Behind a stepper motor's winding, this part joins twelve coils into three phases, four in series to each and the phases in delta, and hands them to a three-pole socket. Around the motor's axis it meets 24 pins, 1 mm square and 1.35 mm over their corners, two per 30° pole at 35.8 mm out and 4 mm to each side; a supporting wall from 48.3 to 49.2 mm radius with pegs 4 mm wide at 30, 120 and 240°; and a socket 7.5 mm wide with three 1.2 mm pins at 6.35 mm pitch, square to the radius, centred at 30.5 mm and 105°. An earthed hub 47.6 mm across stands through the middle and an earthed wall 99.2 mm across surrounds it; the bus is 325 V, each lead carries 6.4 A r.m.s., and 6,000 are needed a year.

Twenty-four joints at fixed places ask for a circuit board rather than hand-laid wires. It is 1.6 mm FR4, stiff enough to stand on its outer edge and carry the socket.

The outside is 98 mm, which covers all but the outer 0.2 mm of the supporting wall and clears the earthed one by 0.6 mm. The 53 mm bore leaves 2.7 mm to the hub, and just keeps the socket's whole width on the board.

All pin holes are 1.6 mm, 0.25 mm over the square pins' corners, so 24 of them can enter together. The three edge notches are 4.2 mm wide for 4 mm pegs. They set the angle before the pins arrive, and their uneven spacing allows only one position, so no coil can land on the wrong pad.

Bare FR4 would join nothing, so the holes are plated, 1.6 mm when finished, and have pads and tracks of 70 µm copper on both sides, which the board's 1.6 mm includes. The tracks are 2 mm wide for the 6.4 A to the socket and 1 mm for the 6.4 / √3 = 3.7 A within a phase, which warms them by about 10 K. Every third coil belongs to one phase: their poles stand alike to the rotor's teeth and all coils are wound one way, so each link runs from a coil's second pin to the first pin of the third coil on. The tracks lie in arcs at 30 and 43 mm radius, inside and outside the coil pins, and none cross on the same side.

At 325 V the 0.6 mm to the earthed wall is too little for live copper, so all of it stays at least 5 mm from the outer edge, 3.7 mm from the notches and 2.5 mm from the bore: 5.6 mm from the wall and 5.2 mm from the hub. The same voltage stands between the phases, so tracks and pads on one side that aren't joined need 2.5 mm between them; pads of 2.6 mm leave 2.6 mm even where coil and socket pins are closest, 5.2 mm between centres.

CAD program (CadQuery, mm):

```python
"""Ring board. Notched for the insulator's pegs, which meet it before the pins do."""

import math

import cadquery as cq

POLES = 12
POLE_PITCH = 360 / POLES
SLOT_BOTTOM = 48
PEG_W = 4
PEG_ANGLES = (30, 120, 240)
PIN_OUT = 35.8
PIN_SIDE = 4
BOARD_D, BOARD_BORE, BOARD_T = 98, 53, 1.6
PAD_HOLE_D, NOTCH_PLAY, NOTCH_R = 1.6, 0.1, 0.5
PAD_D, COPPER_T = 2.6, 0.07  # holes are plated, 1.6 when finished; the board's thickness includes its copper
LEAD_TRACK_W, LINK_TRACK_W = 2, 1
INNER_TRACK, OUTER_TRACK, TRACK_END = 30, 43, 3  # radii of the arcs, and the degrees that they run past their last joints
SOCKET_R, SOCKET_ANGLE, SOCKET_PITCH = 30.5, 105, 6.35
SOCKET_WAYS = [k * SOCKET_PITCH for k in (-1, 0, 1)]


def turned(point, angle):
    x, y = point
    c, s = math.cos(math.radians(angle)), math.sin(math.radians(angle))
    return x * c - y * s, x * s + y * c


def angle_of(point):
    """A point's angle round the axis, from 0 to 360."""
    return math.degrees(math.atan2(point[1], point[0])) % 360


def link(k):
    """From a coil's second pin to the first pin of the third coil on, which is the next in its phase."""
    return PINS[2 * k + 1], PINS[(2 * k + 6) % len(PINS)]


PINS = [turned((PIN_OUT, side * PIN_SIDE), k * POLE_PITCH) for k in range(POLES) for side in (-1, 1)]
SOCKET_PINS = [turned((SOCKET_R, y), SOCKET_ANGLE) for y in SOCKET_WAYS]

# Radius, width and joints of each track, anticlockwise; the three wide ones join the phases in delta at the socket
BOTTOM_TRACKS = [
    *[(OUTER_TRACK, LINK_TRACK_W, link(k)) for k in (6, 9, 0)],
    (INNER_TRACK, LEAD_TRACK_W, (PINS[2], PINS[5], SOCKET_PINS[0])),
    (OUTER_TRACK, LEAD_TRACK_W, (PINS[7], SOCKET_PINS[1], PINS[10])),
    (INNER_TRACK, LEAD_TRACK_W, (SOCKET_PINS[2], PINS[12], PINS[21])),
]
TOP_TRACKS = [
    *[(OUTER_TRACK, LINK_TRACK_W, link(k)) for k in (1, 4, 7)],
    *[(INNER_TRACK, LINK_TRACK_W, link(k)) for k in (5, 8, 11)],
]

board = (
    cq.Workplane("XY", origin=(0, 0, COPPER_T))
    .circle(BOARD_D / 2)
    .circle(BOARD_BORE / 2)
    .extrude(BOARD_T - 2 * COPPER_T)
)
notch = (
    cq.Workplane("XY")
    .box(PEG_W, PEG_W + 2 * NOTCH_PLAY, BOARD_T, centered=(False, True, False))
    .edges("|Z")
    .fillet(NOTCH_R)
    .translate((SLOT_BOTTOM - 3 * NOTCH_PLAY, 0, 0))
)
for angle in PEG_ANGLES:
    board = board.cut(notch.rotate((0, 0, 0), (0, 0, 1), angle))

for z, tracks in ((0, BOTTOM_TRACKS), (BOARD_T - COPPER_T, TOP_TRACKS)):
    layer = cq.Workplane("XY", origin=(0, 0, z))
    copper = layer.pushPoints(PINS + SOCKET_PINS).circle(PAD_D / 2).extrude(COPPER_T)
    for r, width, joints in tracks:
        angles = [angle_of(joint) for joint in joints]
        start, span = angles[0] - TRACK_END, (angles[-1] - angles[0]) % 360 + 2 * TRACK_END
        middle, end = start + span / 2, start + span
        inside, outside = (r - width / 2, 0), (r + width / 2, 0)
        track = (
            layer.moveTo(*turned(inside, start))
            .threePointArc(turned(inside, middle), turned(inside, end))
            .lineTo(*turned(outside, end))
            .threePointArc(turned(outside, middle), turned(outside, start))
            .close()
            .extrude(COPPER_T)
        )
        copper = copper.union(track)
        for joint, angle in zip(joints, angles):
            out = math.hypot(*joint)
            spur = (
                cq.Workplane("XY", origin=(0, 0, z))
                .transformed(rotate=(0, 0, angle))
                .center((r + out) / 2, 0)
                .rect(abs(r - out), width)
                .extrude(COPPER_T)
            )
            copper = copper.union(spur)
    board = board.union(copper)

holes = cq.Workplane("XY").pushPoints(PINS + SOCKET_PINS).circle(PAD_HOLE_D / 2).extrude(BOARD_T)

result = board.cut(holes)
```
